- One sheet of the 57 mm stator stack of a servo motor: 342,000 a year, for 3,000 motors.
- All positions are from the motor's axis.
- Inside turns an eight-pole magnet rotor, 52.8 mm over its band, at up to 5,000 rpm.
- Twelve coils are wound in place by a needle, each round its own tooth, with 50 turns of 0.9 mm wire.
- Outside is an aluminium housing, bored to 103 mm. It has two round flutes, 14 mm across at the mouth and 12.9 at the deep end, centred 48.7 mm out at 241° and 299°.
- The stack must stay clocked and resist 12 N m even when the warm housing loosens.
- A 3.6 mm sleeve with two leads passes along the stack at 270°, 49.3 mm out.

Eight poles at 5,000 rpm give 333 Hz, so the iron has to be thin, insulated sheet. I use 0.5 mm M400-50A with bonding varnish, stamped in a progressive die; 114 sheets make 57 mm.

- The bore is 54 mm, a 0.6 mm gap to the rotor.
- Twelve teeth are 8.4 mm wide. The ring behind the slots is 7 mm at its thinnest, and it carries little more than half of a tooth's flux.
- Slot mouths are 3 mm, wide enough for the needle and its wire.
- The outside is 103.09 mm, for a light shrink fit.
- Two lugs of 12 mm diameter enter the flutes with about 0.5 mm to spare at the deep end. They clock the stack and take the torque if the fit loosens: 12 / 0.0515 = 233 N between them.
- The sleeve's notch is 3.7 mm wide and lies behind a tooth, where the flux divides and the ring has iron to spare.

CAD program (CadQuery, mm):

```python
"""Stator lamination."""

from math import cos, hypot, pi, radians, sin
import cadquery as cq

FLUTE_ANGLE, FLUTE_D, FLUTE_DEPTH = 29, 14, 4.2  # shallow flutes in the housing take the stator's lugs; its wall carries the shrink fit round them
STATOR_D, STATOR_BORE, STATOR_FIT, SLOTS = 103, 54, 0.09, 12
STATOR_LUG_D, STATOR_LUG_BLEND = 12, 0.5  # two lugs in the housing's flutes clock the stack, and hold it against the torque when the housing is hot
SHEET = 0.5
TOOTH_W, TOOTH_NECK, TOOTH_ROOT, TIP_R, SLOT_MOUTH, SLOT_CORNER = 8.4, 29.5, 43, 28.2, 3, 0.75
CONDUIT_D = 3.6
CONDUIT_PLAY = 0.1
CONDUIT_R = 49.3
BRAKE_LEAD_ANGLE = 270


def polar(radius, angle):
    return radius * cos(radians(angle)), radius * sin(radians(angle))


FLUTE = polar(STATOR_D / 2 + FLUTE_DEPTH - FLUTE_D / 2, 270 - FLUTE_ANGLE)


def lobe(inner, outer, width, angle):
    """A round-ended lobe between two radii."""
    return (
        cq.Workplane("XY")
        .pushPoints([polar((inner + outer) / 2, angle)])
        .slot2D(outer - inner + width, width, angle)
        .extrude(SHEET)
    )


def slot_half():
    """One side of the slot that lies on +x, from the bore to the corner of its floor."""
    def on_tooth(along, across):
        a = pi / SLOTS
        return along * cos(a) + across * sin(a), across * cos(a) - along * sin(a)
    return [
        (STATOR_BORE / 2 - 1, -SLOT_MOUTH / 2),
        (TIP_R, -SLOT_MOUTH / 2),
        on_tooth(TOOTH_NECK, TOOTH_W / 2),
        on_tooth(TOOTH_ROOT, TOOTH_W / 2),
    ]


SLOT_FLOOR = TOOTH_ROOT / cos(pi / SLOTS)
SLOT_OUTLINE = [*slot_half(), (SLOT_FLOOR, 0), *[(x, -y) for x, y in slot_half()[::-1]]]
SLOT_ANGLES = [(k + 0.5) * 360 / SLOTS for k in range(SLOTS)]


def stator_rim():
    """The lamination's outline, with a lug for each flute of the housing."""
    radius = (STATOR_D + STATOR_FIT) / 2
    lug = cq.Workplane("XY").pushPoints([FLUTE]).circle(STATOR_LUG_D / 2).extrude(SHEET)
    return (
        cq.Workplane("XY")
        .circle(radius)
        .extrude(SHEET)
        .union(lug)
        .union(lug.mirror("YZ"))
        .edges("|Z")
        .filter(lambda e: abs(hypot(e.Center().x, e.Center().y) - radius) < 0.01 and abs(e.Center().y) > 0.01)
        .fillet(STATOR_LUG_BLEND)
    )


slot = (
    cq.Workplane("XY")
    .polyline(SLOT_OUTLINE)
    .close()
    .extrude(SHEET)
    .edges("|Z")
    .filter(lambda e: e.Center().x > TOOTH_NECK)
    .fillet(SLOT_CORNER)
    .edges("|Z")
    .filter(lambda e: abs(e.Center().x - TIP_R) < 0.01)
    .fillet(0.3)
)

lamination = stator_rim().cut(cq.Workplane("XY").circle(STATOR_BORE / 2).extrude(SHEET))
for angle in SLOT_ANGLES:
    lamination = lamination.cut(slot.rotate((0, 0, 0), (0, 0, 1), angle))
lamination = lamination.cut(lobe(CONDUIT_R, STATOR_D, CONDUIT_D + CONDUIT_PLAY, BRAKE_LEAD_ANGLE))

result = lamination
```
